- Lines the hollow forearm joint of a welding robot, so that the cables inside never touch the sleeve spinning round them.
- Datum: the rear face of the joint housing; distances run forward along the joint axis.
- Rear support: a fixed cover with a bore of 54.1 mm from 0 to 13.5 mm, and a stop at 0 with a 50 mm opening.
- Front support: a plastic bush of 54.2 mm bore, from 195 to 201 mm. It turns with the forearm, ±200°, at up to 470°/s.
- Between them, from 37 to 185 mm, a sleeve of 56 mm bore spins at up to 3,900 rpm.
- Inside run a 20 mm torch cable and two 8 mm leads, which are threaded through with 17 mm plugs on. Keep at least 45 mm clear.
- Load: only the cables' rubbing and twisting.
- 80 a year.

The tube has to fill a narrow ring: outside it must clear a 56 mm spinning bore, and inside it must leave 45 mm for cables. Drawn aluminium tube of 53.975 mm with a 2 mm wall does both. It leaves 1.0 mm a side to the sleeve and a bore of just under 50 mm, so it barely steps in from the cover's opening.

At its nominal size the outside also suits both supports. In the cover it has 0.06 mm a side, a good gap for retaining compound, and in the bush about 0.1 mm a side to turn in. The piece is sawn to 201 mm, which takes it from the stop to the far face of the bush. Drawn tube of this size may be some 0.15 mm over, though, and the cover leaves only 0.125 mm on the diameter. So each end is tried in a 54.05 mm ring, and one that doesn't enter is skimmed to 53.95 mm over 15 mm. The model shows a tube of nominal size, which needs no skim: its outside is 53.975 mm from end to end. Left square from the saw, the front edge of the bore would scrape the cables as they twist with the forearm, which turns up to 200° either way. So both inner edges are rounded to 0.5 mm before the tube is anodised. That leaves 1.5 mm of the wall flat, to stand against the cover's stop. It is anodised, because the bush rubs on one end and cables on the inside. A flange or screws would only take up room, as there is hardly any torque to hold.

The part in FreeCAD (millimetres):

```python
"""R guard tube."""

import FreeCAD as App
import Part
from FreeCAD import Vector

DRUM = (25, 213)
R_TUBE_D = 53.975  # an end that doesn't enter a 54.05 ring is skimmed to 53.95 over 15
R_TUBE_WALL = 2
R_BUSH = (54.2, 60, 6)
ROOT_X = 215

inner = R_TUBE_D - 2 * R_TUBE_WALL
outer = R_TUBE_D
wide = ROOT_X + 5 + R_BUSH[2] - DRUM[0]

tube = Part.makeCylinder(outer / 2, wide).cut(Part.makeCylinder(inner / 2, wide))

# the inner edges are rounded, as the cables rub and twist there
inner_edges = [e for e in tube.Edges if isinstance(e.Curve, Part.Circle) and abs(e.Curve.Radius - inner / 2) < 1e-6]
result = tube.makeFillet(0.5, inner_edges)
Part.show(result)
```
